Where a humanoid robot's torso sinks into its pedestal, a flared collar hides the joint, and this part is the collar's right side, from 120 mm off the robot's middle outward. It stands on a 3.04 mm waist plate, where the pedestal's outline below is 308 mm wide; front and rear collar pieces end at the 120 mm plane. The plate has two 3.9 mm holes for screws from below, about 136 mm from the middle and 38 mm ahead of and behind the widest line. The fixed torso rises inside, and the collar should close on it along a line climbing from about 50 mm above the plate in front to 85 mm behind; visitors lean on it, and 60 are needed a year.

The shape is a curved trough that flares out and then turns in toward the torso. That undercut and 60 pieces a year rule out a mould, so it is printed in PA12 powder, standing on end, then smoothed and painted.

At the bottom a floor 10 mm thick reaches about 24 mm in from the outline and covers both screw holes. Its 2.8 mm pilots take 3.5 x 13 mm tapping screws, which have 10 mm left to bite once through the plate. No screw shows from outside.

A wall about 3 mm thick at its thinnest continues the pedestal's outline and flares upward. Its outer face runs straight from foot to rim while the curve it follows bulges, so an inner face 3 mm under that curve would leave only about 2 mm just above the floor along the side. There the inner face lies 4 mm under it. From its rim a lip rises inward and stops 1.5 mm short of the torso, so the two painted surfaces never rub. The flat ends stop 0.15 mm short of the neighbouring pieces.

The model, in CadQuery:

```python
"""Collar right. Heights are from the ground: the top of the waist plate is at z = 923.

x = 0 is the robot's middle, -y its front; at the plate the widest line is y = -28.
"""

import math
import cadquery as cq

COLLAR = (
    (923, 154, -130, -28, 108, 3.4, 2.6, 54, 0),
    (953, 166, -139, -15, 119, 3.4, 2.6, 54, 0),
    (985, 174, -145, -3, 130, 3.4, 2.6, 52, 0),
    (1003, 177, -148, 2, 136, 3.4, 2.6, 50, 0),
)
COLLAR_RIM = ((-137, 940), (-80, 963), (-5, 985), (60, 995), (136, 998))  # y, z of its outer edge
COLLAR_TOP = ((-90, 964), (-62, 977), (10, 1000), (60, 1008), (120, 1010))  # y, z where it meets the torso
TORSO_SEAM = 30
TORSO = (
    (953, 150, -86, TORSO_SEAM, 106, 3.8, 2.3, 28, 0),
    (1008, 156, -83, TORSO_SEAM, 116, 3.8, 2.3, 24, 0),
    (1088, 167, -76, TORSO_SEAM, 137, 3.8, 2.3, 13, 0),
    (1138, 178, -72, TORSO_SEAM, 151, 3.7, 2.3, 5, 0),
    (1168, 185, -69, TORSO_SEAM, 156, 3.5, 2.3, 1, 0),
    (1190, 187, -61, TORSO_SEAM, 160, 3.1, 2.3, 0, 0),
    (1210, 179, -51, TORSO_SEAM, 163, 2.8, 2.3, 0, 0),
    (1228, 162, -41, TORSO_SEAM, 164, 2.6, 2.3, 0, 0),
    (1243, 134, -32, TORSO_SEAM, 161, 2.5, 2.2, 0, 0),
    (1258, 103, -22, TORSO_SEAM, 155, 2.4, 2.1, 0, 0),
    (1273, 84, -12, TORSO_SEAM, 147, 2.3, 2.0, 0, 0),
    (1288, 71, -2, TORSO_SEAM, 138, 2.2, 2.0, 0, 0),
)
FORMED_WALL = 3
DRAFT = 1.5  # the sides lean in from the widest line
BOND = 0.15  # gap between a flat end and the neighbouring piece
COLLAR_GAP, COLLAR_FLOOR, COLLAR_FLANGE = 1.5, 10, 22
COLLAR_SAG = 1  # just above the floor the straight outer face lies about so far inside the bulging skin
COLLAR_SPLIT = 120  # four segments, to fit the printer
COLLAR_SCREW_ANGLES = (-115, -65, 65, 115, -18, 18, 162, 198)  # front, rear, left, right


def along(rows, z):
    """The row at z, on smooth curves through the given rows that never overshoot them; straight on past the ends."""
    rates = [[(v - u) / (b[0] - a[0]) for u, v in zip(a, b)] for a, b in zip(rows, rows[1:])]
    slopes = [rates[0], *([2 * p * q / (p + q) if p * q > 0 else 0 for p, q in zip(a, b)] for a, b in zip(rates, rates[1:])), rates[-1]]
    if not rows[0][0] < z < rows[-1][0]:
        k = 0 if z <= rows[0][0] else -1
        return [v + s * (z - rows[k][0]) for v, s in zip(rows[k], slopes[k])]
    k = sum(row[0] <= z for row in rows) - 1
    h = rows[k + 1][0] - rows[k][0]
    t = (z - rows[k][0]) / h
    return [(1 - t) ** 2 * ((1 + 2 * t) * a + t * h * p) + t * t * ((3 - 2 * t) * b + (t - 1) * h * q)
            for a, b, p, q in zip(rows[k], rows[k + 1], slopes[k], slopes[k + 1])]


def fluted(u, fullness, flute):
    return max(1 - abs(u) ** fullness, 0) ** (1 / fullness) * (1 - flute / 100 * (1 - u * u) ** 3)


def crest(fullness, flute):
    return max(fluted(k / 100, fullness, flute) for k in range(90))


def outer_point(rows, z, angle):
    _, half, front, mid, back, full_front, full_back, flute_front, flute_back = along(rows, z)
    c, s = math.cos(math.radians(angle)), math.sin(math.radians(angle))
    edge, fullness, flute = (back, full_back, flute_back) if s > 0 else (front, full_front, flute_front)
    u = c / (abs(c) ** fullness + abs(s) ** fullness) ** (1 / fullness)
    depth = (edge - mid) * fluted(u, fullness, flute) / crest(fullness, flute)
    return cq.Vector((half - math.tan(math.radians(DRAFT)) * abs(depth)) * u, mid + depth, z)


def skin_point(rows, z, angle, inset=0):
    """The point at height z that lies inset under the skin, square to it. Angle 0 is the left side, 90 the back."""
    level, point = z, outer_point(rows, z, angle)
    for _ in range(3 if inset else 0):
        around = outer_point(rows, level, angle + 0.5) - outer_point(rows, level, angle - 0.5)
        normal = around.cross(outer_point(rows, level + 1, angle) - outer_point(rows, level - 1, angle)).normalized()
        point = outer_point(rows, level, angle) - normal * inset
        level = round(z + normal.z * inset, 2)
    return cq.Vector(point.x, point.y, z)


def loop(points):
    return cq.Edge.makeSpline(points, periodic=True, parameters=list(range(len(points) + 1)))


def edge_point(rows, heights, angle, inset=0, drop=0):
    """Where a skin meets an edge whose height is given over y."""
    z = heights[1][1]
    for _ in range(5):
        z = round(along(heights, outer_point(rows, z, angle).y)[1], 2)
    return skin_point(rows, z - drop, angle, inset)


def collar_ring():
    """The flared collar: floor flange, outer wall, and a lip that rises inward to the torso."""
    foot, angles = COLLAR[0][0], [90 + 7.5 * k for k in range(48)]
    hoops = [
        [skin_point(COLLAR, foot, a) for a in angles],
        [edge_point(COLLAR, COLLAR_RIM, a, drop=2) for a in angles],
        [edge_point(COLLAR, COLLAR_RIM, a, 2, drop=-2) for a in angles],
        [edge_point(TORSO, COLLAR_TOP, a, -COLLAR_GAP) for a in angles],
        [edge_point(TORSO, COLLAR_TOP, a, -COLLAR_GAP, drop=4) for a in angles],
        [edge_point(COLLAR, COLLAR_RIM, a, FORMED_WALL, drop=2) for a in angles],
        [skin_point(COLLAR, foot + COLLAR_FLOOR, a, FORMED_WALL + COLLAR_SAG) for a in angles],
        [skin_point(COLLAR, foot, a, COLLAR_FLANGE) + cq.Vector(0, 0, COLLAR_FLOOR) for a in angles],
        [skin_point(COLLAR, foot, a, COLLAR_FLANGE) for a in angles],
    ]
    edges = [loop(points) for points in hoops]
    faces = [cq.Face.makeRuledSurface(a, b) for a, b in zip(edges, edges[1:] + edges[:1])]
    return cq.Workplane(obj=cq.Solid.makeSolid(cq.Shell.makeShell(faces)).fix())


COLLAR_SCREWS = [skin_point(COLLAR, COLLAR[0][0], a, 14).toTuple()[:2] for a in COLLAR_SCREW_ANGLES]


def collar_segment(x, y, width, depth):
    screw_holes = (
        cq.Workplane("XY", origin=(0, 0, COLLAR[0][0]))
        .pushPoints(COLLAR_SCREWS)
        .circle(2.8 / 2)
        .extrude(COLLAR_FLOOR + 1)
    )
    return (
        cq.Workplane("XY", origin=(x, y, COLLAR[0][0]))
        .box(width, depth, 200)
        .intersect(collar_ring())
        .cut(screw_holes)
    )


def make_collar_left():
    return collar_segment(COLLAR_SPLIT + BOND + 50, 0, 100, 400)


result = make_collar_left().mirror("YZ")
```
